Background: three level plates, one above the other, form the lower frame of a serving robot with a tall mast on top. Four of these parts hold each pair of plates apart.

What it has to do:
- Keep facing plate surfaces 148 mm apart, at both levels.
- Meet plates of 8 mm steel (lowest) and 3 mm aluminium (the other two). Each plate has a 9 mm hole on the part's axis, for an M8 screw 16 mm long under the head.
- Carry about 300 N of pull or push, from a guest leaning on the mast with a full tray, together with 20 N sideways.
- Let any piece go in any of the eight places, either way up.
- Resist damp from mopping.

Eight go into a robot, so 1,200 are needed a year.

With 1,200 a year and one length for every place, a plain turned bar is the simplest answer. Free-cutting steel suits it, because nearly all the work is facing and tapping.

The bar is 16 mm bright stock, used at its full diameter. That leaves 4 mm of steel round an M8 thread and a good ring of contact round the plates' 9 mm holes. At the threaded end, 300 N over about 150 mm² is only 2 MPa, and bending by 20 N x 74 mm adds about 4 MPa, so the thread and the seat set the diameter, not the load.

Both ends are faced, so four pillars hold a plate level at 148 mm. Each end has 18 mm of M8 thread. A 16 mm screw enters 13 mm through an aluminium plate and 8 mm through the steel one, so it never bottoms. The ends are identical, with 0.5 mm chamfers. Zinc plating covers the outside, and the threads are plugged meanwhile.

The part in build123d (millimetres):

```python
"""Pillar."""

from build123d import *

PILLAR_D = 16
PILLAR_L = 148
TAP_DEPTH, CORE_PAST = 18, 4  # blind threads, and their core holes beyond them
TAP_DRILL = {3: 2.5, 4: 3.3, 5: 4.2, 6: 5, 8: 6.8}
ON = (Align.CENTER, Align.CENTER, Align.MIN)


def turned(*points):
    """A body of revolution about z, from the corners (radius, z) of its half section."""
    with BuildPart() as body:
        with BuildSketch(Plane.XZ):
            Polygon(*points, align=None)
        revolve(axis=Axis.Z)
    return body.part


def blind_tap(d, depth):
    """The room of a tapped hole that runs down from z = 0, with its deeper core hole and the drill's point."""
    core = TAP_DRILL[d] / 2
    return turned((0, 0), (d / 2, 0), (d / 2, -depth), (core, -depth), (core, -depth - CORE_PAST), (0, -depth - CORE_PAST - 0.6 * core))


d = PILLAR_D
length = PILLAR_L
thread = 8

with BuildPart() as part:
    Cylinder(d / 2, length, align=ON)
    chamfer(part.edges().filter_by(GeomType.CIRCLE), 0.5)
    with Locations(Pos(0, 0, length), Rot(180, 0, 0)):
        add(blind_tap(thread, TAP_DEPTH), mode=Mode.SUBTRACT)

result = part.part
```
